We need the foot plate of a robot's pedestal, 300 a year. It lies on a concrete floor indoors and carries a steel tube of 760 mm outside diameter and 12 mm wall, which is welded upright on its middle.

Twelve M20 bonded anchors come up through it on a 1,070 mm circle, the first 15° from the side axis. Each has a washer 37 mm across.

When the arm runs into its end stop, the tube brings an overturning moment of up to 50 kN m. The plate must not yield. Nothing may stand outside a 1,300 mm circle. The whole robot goes up on a two-tonne hoist, so avoid dead weight. The plate is painted together with the tube.

The thickness follows from the overturning moment. The most loaded anchor pulls about 4 × 50 / (12 × 1.07) = 15.6 kN, and it stands 155 mm outside the tube. Each anchor has about 199 mm of the tube's circumference to itself. At 25 mm thick, the bending stress there is 15,600 × 155 / (199 × 25² / 6) = 117 MPa, about half the yield stress of S235. A 16 mm plate would reach 285 MPa and bend.

S235 welds without preparation and is cut from plate by laser. The outside is 1,160 mm, which leaves 45 mm from each anchor's centre to the edge, so the washer lies fully on steel. A 600 mm hole in the middle removes 55 kg and still leaves a 68 mm ledge inside the tube.

The anchor holes are drilled at 22 mm. The rim and the middle hole get a 0.5 mm chamfer on both faces, for the paint and for hands.

The part in build123d (millimetres):

```python
"""Floor disc."""

import math
from typing import NamedTuple
from build123d import *

class Facing(NamedTuple):
    """A round machined face; inside the diameter "inner" there is nothing to cut."""
    at: tuple
    d: float
    inner: float = 0


class Flat(NamedTuple):
    """A rectangular machined pad; the cutter stays inside one that is walled."""
    at: tuple
    length: float
    width: float
    walled: bool = False


class Slot(NamedTuple):
    """The seat of a bolt's head, milled in from the edge that lies at an angle to X."""
    at: tuple
    d: float
    angle: float


class Seat(NamedTuple):
    """A bore with a lead-in chamfer; "cored" is the hole that is there before."""
    at: tuple
    d: float
    depth: float
    cored: float = 0
    ground: bool = False


class Spigot(NamedTuple):
    """An outside diameter, machined down from "rough"."""
    at: tuple
    d: float
    depth: float
    rough: float
    ground: bool = False


class LeadIn(NamedTuple):
    """The cone at the far end of a bore that leads a motor's O-ring in."""
    at: tuple
    d: float


class Rim(NamedTuple):
    """The chamfer round the machined face of a cast boss that stands "depth" high."""
    at: tuple
    d: float
    depth: float


class Track(NamedTuple):
    """A machined face or groove on an arc: between two radii, and so many degrees to each side of +Y."""
    at: tuple
    radii: tuple
    half: float
    depth: float = 0


class Notch(NamedTuple):
    """A mastering notch: a V of 90 degrees that runs at an angle to X."""
    at: tuple
    length: float
    angle: float = 0


class Holes(NamedTuple):
    """Like holes: "drill" and "tap through" break out; "blind", "tap", "ream" and "spot" have a floor."""
    at: list
    d: float
    depth: float
    kind: str = "drill"
    fine: float = 0


WAYS = {"+X": (1, 0, 0), "-X": (-1, 0, 0), "+Y": (0, 1, 0), "-Y": (0, -1, 0), "+Z": (0, 0, 1), "-Z": (0, 0, -1)}


def plane(at, up):
    """The plane through a point that looks along a named axis or a vector."""
    way = Vector(WAYS[up] if isinstance(up, str) else up).normalized()
    across = Vector(0, 1, 0) if abs(way.X) > 0.9 else Vector(1, 0, 0)
    return Plane(at, across - way * across.dot(way), way)


def polar(r, angle, about=(0, 0)):
    return about[0] + r * math.cos(math.radians(angle)), about[1] + r * math.sin(math.radians(angle))


def ring(at, up, pcd, count, start=None):
    """A bolt circle; by default its holes straddle the centre line."""
    start = 180 / count if start is None else start
    return [tuple(plane(at, up).from_local_coords(polar(pcd / 2, start + 360 * k / count))) for k in range(count)]


STOCK = 3  # on the machined faces of castings
LEAD_IN = 1  # on milled seats
RING_LEAD, RING_LEAD_ANGLE = 2, 30  # where a motor's O-ring enters
LASER_EDGE = 0.5
OPEN_EDGE = 300  # shorter contours lie under a screw's head or a socket, and get no chamfer
PITCH = {3: 0.5, 4: 0.7, 5: 0.8, 6: 1, 8: 1.25, 10: 1.5, 12: 1.75, 16: 2, 20: 2.5, 24: 3}
POINT, JIG_POINT = 140, 118  # of the mill's drills, and of those that are used in a jig
TRACK_CORNER = 11
NOTCH_DEPTH = 2
DISC_D = 1160
DISC_BORE = 600
PLATE_T = 25
ANCHORS = ring((0, 0, PLATE_T), "+Z", 1070, 12)
DISC_JIG = [("+Z", Holes(ANCHORS, 22, PLATE_T))]


def belt(circles, grow=0):
    """The outline of tangents and arcs that runs anticlockwise round circles (x, y, r); a negative r is a hollow."""
    circles = [(x, y, r + grow) for x, y, r in circles]
    pairs = list(zip(circles, circles[1:] + circles[:1]))
    leaves = [math.degrees(math.atan2(b[1] - a[1], b[0] - a[0]) - math.asin((b[2] - a[2]) / math.dist(a[:2], b[:2]))) - 90 for a, b in pairs]
    with BuildSketch() as outline:
        with BuildLine():
            for k, (a, b) in enumerate(pairs):
                turn = (leaves[k] - leaves[k - 1]) % 360 - 360 * (a[2] < 0)
                ThreePointArc(*[polar(a[2], leaves[k - 1] + turn * f, a) for f in (0, 0.5, 1)])
                Line(polar(a[2], leaves[k], a), polar(b[2], leaves[k], b))
        make_face()
    return outline.sketch


def arc_band(radii, half, corner):
    """The band between two radii, so many degrees to each side of +Y, with round corners."""
    with BuildSketch() as outline:
        Circle(radii[1])
        Circle(radii[0], mode=Mode.SUBTRACT)
        Polygon((0, 0), polar(2 * radii[1], 90 - half), polar(2 * radii[1], 90 + half), align=None, mode=Mode.INTERSECT)
        fillet(outline.vertices(), corner)
    return outline.sketch


def turned(points, radius=0):
    """A solid of revolution about Z from its (r, z) outline, with its corners rounded if a radius is given."""
    with BuildPart() as part:
        with BuildSketch(Plane.XZ) as outline:
            Polygon(*points, align=None)
            if radius:
                fillet([v for v in outline.vertices() if v.X > 0 and points[0][1] < v.Y < points[-1][1]], radius)
        revolve(axis=Axis.Z)
    return part.part


def drill_size(holes):
    """Diameter and full-diameter depth of the drill that comes first."""
    pitch = holes.fine or PITCH.get(holes.d, 0)
    core = round(holes.d - pitch, 1)
    return {"tap": (core, holes.depth + 2 * pitch), "tap through": (core, holes.depth), "ream": (holes.d - 0.3, holes.depth + 0.5)}.get(holes.kind, holes[1:3])


def cut_outline(cut, point):
    """The (r, z) outline of what a machined feature takes away, from its mouth."""
    r = cut.d / 2
    if isinstance(cut, Facing):
        return [(cut.inner / 2, 0), (r, 0), (r, STOCK + 1), (cut.inner / 2, STOCK + 1)]
    if isinstance(cut, Seat):
        return [(0, -cut.depth), (r, -cut.depth), (r, -LEAD_IN), (r + LEAD_IN + 0.2, 0.2), (0, 0.2)]
    if isinstance(cut, LeadIn):
        flare = math.tan(math.radians(RING_LEAD_ANGLE))
        return [(0, -0.2), (r + (RING_LEAD + 0.2) * flare, -0.2), (r - flare, RING_LEAD + 1), (0, RING_LEAD + 1)]
    if isinstance(cut, Rim):
        return [(r + 0.5, -LEAD_IN - 0.5), (r + 0.5, 0.2), (r - LEAD_IN - 0.2, 0.2)]
    if isinstance(cut, Spigot):
        return [(r, -cut.depth), (cut.rough / 2 + 1, -cut.depth), (cut.rough / 2 + 1, 0.2), (r - LEAD_IN - 0.2, 0.2), (r, -LEAD_IN)]
    if cut.kind in ("drill", "tap through", "spot"):
        floor = -cut.depth - (cut.kind != "spot")
        return [(0, floor), (r, floor), (r, 2), (0, 2)]
    d, depth = drill_size(cut)
    step = [(d / 2, -cut.depth), (r, -cut.depth)] if d < cut.d else []
    return [(0, -depth - d / 2 / math.tan(math.radians(point / 2))), (d / 2, -depth), *step, (r, 2), (0, 2)]


def machine(cuts, jig=()):
    """Takes the listed faces, seats and holes off the part that is being built, side by side."""
    tools = []
    for up, cut in [*((up, cut) for up in cuts for cut in cuts[up]), *jig]:
        if isinstance(cut, Flat):
            tool = Solid.make_box(cut.length, cut.width, STOCK + 1, Plane((-cut.length / 2, -cut.width / 2, 0)))
        elif isinstance(cut, Slot):
            tool = Solid.extrude(belt([(0, 0, cut.d / 2), (*polar(cut.d, cut.angle), cut.d / 2)]).face(), (0, 0, STOCK + 1))
        elif isinstance(cut, Track):
            tool = Solid.extrude(Pos(Z=-cut.depth) * arc_band(cut.radii, cut.half, TRACK_CORNER).face(), (0, 0, cut.depth + STOCK + 1))
        elif isinstance(cut, Notch):
            tool = Rot(Z=cut.angle) * Pos(-cut.length / 2, 0, -NOTCH_DEPTH) * Rot(X=45) * Solid.make_box(cut.length, 2 * NOTCH_DEPTH, 2 * NOTCH_DEPTH)
        else:
            tool = turned(cut_outline(cut, JIG_POINT if (up, cut) in jig else POINT)).solid()
        tools += [plane(at, up) * tool for at in (cut.at if isinstance(cut, Holes) else [cut.at])]
    if tools:
        add(tools, mode=Mode.SUBTRACT)


def pierce(points, d):
    """Round holes in the sketch that is being drawn."""
    with Locations(*[p[:2] for p in points]):
        Circle(d / 2, mode=Mode.SUBTRACT)


def ring_blank(d, bore, holes=(), hole_d=0):
    with BuildSketch() as blank:
        Circle(d / 2)
        Circle(bore / 2, mode=Mode.SUBTRACT)
        if holes:
            pierce(holes, hole_d)
    return blank.sketch


blank = ring_blank(DISC_D, DISC_BORE)
thickness = PLATE_T
jig = DISC_JIG
edge = LASER_EDGE

with BuildPart() as part:
    extrude(blank, thickness, dir=(0, 0, 1))
    if edge:
        chamfer([e for f in part.faces().filter_by(Plane.XY) for w in f.wires() if w.length > OPEN_EDGE for e in w.edges()], edge)
    machine({}, jig)

result = part.part
```
